If a pole of a gas-filled circuit breaker bursts its safety disc at 1.1 MPa, the gas must leave through a steel tube to the outside of the beam; this part joins the tube to the disc's holder. The holder ends in a flat face with a round spigot, 54 mm in diameter and 10 mm long, on which sits a foam ring of 54 × 68 × 6 mm that has to be squeezed to 4 mm. The tube is 60 mm in diameter with a 2 mm wall and leaves at 30° to the spigot's axis, and tube and part together must go in through a 152 mm opening. Needed: 900 a year, for outdoor use.

Cut off at 30°, the tube ends in a narrow oval edge, which would press unevenly on the round foam and run off it at both ends, so a flat ring comes between them. It is laser-cut from 10 mm S235 plate, welded to the mitred tube, and galvanised and painted with it.

- **Bore 56 mm:** the tube's own bore, and 1 mm clear of the spigot all round.
- **Outside 76 mm:** the mitred tube end is an ellipse 60/cos 30° = 69 mm long, which leaves 3 mm for the weld at its ends. The face also covers the foam ring's 68 mm.
- **Thickness 10 mm:** with the foam squeezed to 4 mm, the spigot reaches 6 mm into the ring and stops 4 mm short of the slanting tube.

The ring only rests on the foam and has no thread, so the vent comes away without unscrewing the disc.

The part in OpenSCAD (millimetres):

```openscad
// Vent collar. Slips over the bursting disc's outlet and squeezes the foam ring there

$fn = 96;

FLUE_D = 60;
FLUE_WALL = 2;
FLUE_COLLAR_D = 76;
FLUE_COLLAR_T = 10;
FLUE_BORE = FLUE_D - 2 * FLUE_WALL;
eps = 0.01;

// A flat ring that stands on z = 0.
module make_ring(inside, outside, length) {
    difference() {
        cylinder(d = outside, h = length);
        translate([0, 0, -eps])
            cylinder(d = inside, h = length + 2 * eps);
    }
}

make_ring(FLUE_BORE, FLUE_COLLAR_D, FLUE_COLLAR_T);
```
